The robot's tower can be set in height by hand, and this is the fixed half of the clamp that holds it to a slider in the arm. Take x out from the slider's face, y toward the arm's root from the middle of the tower's rib, and z up from the arm's axis.

The tower's wall lies at x 10.7. Its dovetail rib stands 3 mm out toward the slider, 14 mm across the crest, with 60° flanks. A movable jaw takes the front flank. One M4 screw at x 4, z 0 draws the jaw toward this part, and two 3 mm pins at x 4, z ±8 guide it. The slider has M3 threads at (y 11, z 0) and (18, ±4), and holes for 3 mm pins, 5 mm deep, at y 6.5 and 23, z -4.5. Its face behind the block reaches only from z -9.1 to 7.3. The arm's opening is 23 mm high.

Loads: 65 N along the tower, and 14 N m from a knock at its top. 400 a year, in a splashed laboratory.

Only the rib's rear flank belongs to this half, so the block starts at y -4.5 and leaves the front flank to the jaw. The groove bears on the flank and stays 0.2 mm clear of the crest; the tower therefore seats on its wall and flanks, not on the rib's top.

The block is 30.5 by 22 by 10.7 mm, milled from 6061-T6 and left bare, so splashes should be wiped off. Its 22 mm height passes the arm's opening with 0.5 mm above and below.

The three M3 screws sit in bores 3.2 mm deep, so that their heads stay under the tower's sliding wall. With the block levering on the upper edge of the slider's face, at z 7.3, the screws have levers of 3.3, 7.3 and 11.3 mm, and 14 N m pulls about 820 N on the worst of them; an M3 screw of class 8.8 bears 2.9 kN. Two pressed pins set the block square on the slider, since screw clearance would let the tower lean. The jaw's M4 thread is 9.6 mm deep, and its guide pins are pressed into holes 8 mm deep beside it.

The part in CadQuery (millimetres):

```python
"""Tower clamp. Here the slider's face lies at x 17.3 and the middle of the tower's rib at y 82; z is as in the brief."""

from math import radians, tan
import cadquery as cq

SIDES = (-1, 1)
PITCH = {2.5: 0.45, 3: 0.5, 4: 0.7, 5: 0.8, 6: 1.0, 6.35: 0.907}  # ISO coarse, and 1/4-28 UNF
TAP_DRILL = {2.5: 2.05, 3: 2.5, 4: 3.3, 5: 4.2, 6: 5.0, 6.35: 5.5}
CLEAR = {2.5: 2.9, 3: 3.4, 4: 4.5, 5: 5.5, 6: 6.6}
LEAD_IN = 0.3
PIN_SEAT = 2.97
SLIDER_X = (4, 17.3)
CLAMP_HALF = 11
CLAMP_Y = (77.5, 108)
JAW_SCREW_X = 21.3
JAW_PIN_Z = 8
CLAMP_SCREWS = [(93, 0), (100, -4), (100, 4)]
CLAMP_DOWELS = [(88.5, -4.5), (105, -4.5)]
TOWER_X = 28
TOWER_Y = 56
DOVETAIL_Y, DOVETAIL_W, DOVETAIL_H, DOVETAIL_ANGLE, CREST_GAP = 26, 14, 3, 60, 0.2
DOVETAIL_RUN = DOVETAIL_H / tan(radians(DOVETAIL_ANGLE))
GROOVE_FLOOR, GROOVE_Y = TOWER_X - DOVETAIL_H - CREST_GAP, [TOWER_Y + DOVETAIL_Y + s * (DOVETAIL_W / 2 + DOVETAIL_RUN * CREST_GAP / DOVETAIL_H) for s in SIDES]


def span(middle, size):
    return middle - size / 2, middle + size / 2


def tapped(part, points, m, depth):
    """Blind threads, drilled two pitches deeper."""
    return part.pushPoints(points).cboreHole(TAP_DRILL[m], m, depth, depth + round(2 * PITCH[m] + 0.1, 1))


def seat(part, points, d, depth):
    """A reamed or bored seat with its lead-in."""
    return part.pushPoints(points).cskHole(d, d + 2 * LEAD_IN, 90, depth)


def dovetail_groove():
    """Takes the tower's rib by its flanks, clear of its crest."""
    mouth = span(TOWER_Y + DOVETAIL_Y, DOVETAIL_W - 2 * DOVETAIL_RUN)
    return (
        cq.Workplane("XY")
        .polyline([(TOWER_X, mouth[0]), (TOWER_X, mouth[1]), (GROOVE_FLOOR, GROOVE_Y[1]), (GROOVE_FLOOR, GROOVE_Y[0])])
        .close()
        .extrude(CLAMP_HALF, both=True)
    )


tower_face = cq.Workplane("YZ", origin=(TOWER_X, 0, 0))
jaw_face = cq.Workplane("XZ", origin=(0, CLAMP_Y[0], 0))
slider_face = cq.Workplane("ZY", origin=(SLIDER_X[1], 0, 0))

clamp = (
    cq.Workplane("XY", origin=(SLIDER_X[1], CLAMP_Y[0], 0))
    .box(TOWER_X - SLIDER_X[1], CLAMP_Y[1] - CLAMP_Y[0], 2 * CLAMP_HALF, centered=(False, False, True))
    .cut(dovetail_groove())
)
clamp = (
    clamp.copyWorkplane(tower_face)
    .pushPoints(CLAMP_SCREWS)
    .cboreHole(CLEAR[3], 6, 3.2, TOWER_X - SLIDER_X[1])
)
clamp = tapped(clamp.copyWorkplane(jaw_face), [(JAW_SCREW_X, 0)], 4, 9.6)
clamp = seat(clamp.copyWorkplane(jaw_face), [(JAW_SCREW_X, s * JAW_PIN_Z) for s in SIDES], PIN_SEAT, 8)
clamp = seat(clamp.copyWorkplane(slider_face), [(z, y) for y, z in CLAMP_DOWELS], PIN_SEAT, 5)

result = clamp
```
